- Needed: 1,000 a year, for an indoor robot.
- Job: carry the front of a steel deck from behind a laser scanner, and close the view through a gap behind the scanner.
- Datum: top of the inner floor plate at the robot's middle; the front is -y. The deck's underside is at z = 89.
- The scanner and the housing round it fill the space ahead of y = -117, up to z = 54. Leads run over them up to z = 69.
- The gap is 56 mm wide, centred, and reaches up to z = 48.
- Deck screws M3 at x = ±33, y = -196.5 and -151, with some float.
- A nut under the deck at x = 0, y = -128 is 7.9 mm across.
- Floor threads M5 at x = ±28, y = -100.
- An antenna lead needs an M4 fixing at x = -16.5, z = 52.
- Load: 450 N downward near y = -112.

Nothing can stand under the deck's front edge, because the scanner is there. The support therefore rises behind it and reaches forward: a Z in 2 mm S235, laser-cut and folded.

The upright stands at y = -112 and is 84 mm wide, so it also screens the 56 mm gap. As an 89 mm column it would buckle at about 15 kN, against 450 N. The foot points rearward, where its two M5 screws are reached from above.

The top flange runs forward to y = -204 and takes floating nuts for the four deck screws. A flat 2 mm tongue that long would be limp, so its sides are folded down into ribs 18 mm deep. They end at z = 71, above the leads. They also stop short of the upright, to leave its bend free.

A 9.9 mm hole clears the nut under the deck. The upright has a seat for the M4 press nut of the lead's clip.

The model, in CadQuery:

```python
"""Front support. Carries the deck's overhang from behind the scanner, and screens the gap behind it."""

import cadquery as cq

TOP_Z = 277
THICK, THIN = 3, 2  # the two sheet gauges; a bend's inner radius is one thickness
DECK_Z = TOP_Z - THICK
FRONT_SCREWS = [(33, -196.5), (33, -151)]  # the left side's holes
PAYLOAD_MIDDLE = (0, -128)
CLEAR = {3: 3.4, 4: 4.5, 5: 5.5, 6: 6.6}  # ISO 273 clearance holes
CLINCH = {3: (4.2, 6.3, 1.5), 4: (5.4, 7.9, 2), 5: (6.4, 8.7, 2), 6: (8.7, 11, 4)}  # shank, body and height of self-clinching nuts
FLOATING = (7.4, 9.1, 3.3)  # the same for a floating nut M3, whose thread shifts 0.4 each way
MID_Z = 182
MID_TOP = MID_Z + THICK
SUPPORT_W, SUPPORT_Y, SUPPORT_FOOT_Y, SUPPORT_RIB, SUPPORT_FOOT = 84, (-204, -112), -92, 18, (28, -100)
TIE_SCREW = (-16.5, 237)
SIDES = (1, -1)


def both(points):
    """The left side's points and their mirror images on the right."""
    return [(side * x, y) for side in SIDES for x, y in points]


def holes(d, points, plane="XY", depth=600):
    """Cutters for round holes, square to plane."""
    return cq.Workplane(plane).pushPoints(points).circle(d / 2).extrude(depth / 2, both=True)


STOREY = DECK_Z - MID_TOP

y0, y1 = SUPPORT_Y

# top, web and foot
sheet = (
    cq.Workplane("YZ")
    .moveTo(y0, STOREY - THIN)
    .lineTo(y1 - 2 * THIN, STOREY - THIN)
    .tangentArcPoint((y1 - THIN, STOREY - 2 * THIN), relative=False)
    .lineTo(y1 - THIN, 2 * THIN)
    .tangentArcPoint((y1 + THIN, 0), relative=False)
    .lineTo(SUPPORT_FOOT_Y, 0)
    .lineTo(SUPPORT_FOOT_Y, THIN)
    .lineTo(y1 + THIN, THIN)
    .tangentArcPoint((y1, 2 * THIN), relative=False)
    .lineTo(y1, STOREY - 2 * THIN)
    .tangentArcPoint((y1 - 2 * THIN, STOREY), relative=False)
    .lineTo(y0, STOREY)
    .close()
    .extrude(SUPPORT_W / 2, both=True)
)

# top with a rib down each side
u = SUPPORT_W / 2 + THIN + 1
ribs = (
    cq.Workplane("XZ", origin=(0, y0, 0))
    .moveTo(-u, STOREY - SUPPORT_RIB)
    .lineTo(-u, STOREY - 2 * THIN)
    .tangentArcPoint((-u + THIN, STOREY - THIN), relative=False)
    .lineTo(u - THIN, STOREY - THIN)
    .tangentArcPoint((u, STOREY - 2 * THIN), relative=False)
    .lineTo(u, STOREY - SUPPORT_RIB)
    .lineTo(u + THIN, STOREY - SUPPORT_RIB)
    .lineTo(u + THIN, STOREY - 2 * THIN)
    .tangentArcPoint((u - THIN, STOREY), relative=False)
    .lineTo(-u + THIN, STOREY)
    .tangentArcPoint((-u - THIN, STOREY - 2 * THIN), relative=False)
    .lineTo(-u - THIN, STOREY - SUPPORT_RIB)
    .close()
    .extrude(-(y1 - y0 - 4 * THIN))
)

support = (
    sheet.union(ribs)
    .cut(holes(FLOATING[0], both(FRONT_SCREWS)))
    .cut(holes(CLEAR[5], both([SUPPORT_FOOT])))
    .cut(holes(CLINCH[4][1] + 2, [PAYLOAD_MIDDLE]))
    .cut(holes(CLINCH[4][0], [(TIE_SCREW[0], TIE_SCREW[1] - MID_TOP)], "XZ"))
)

result = support
```
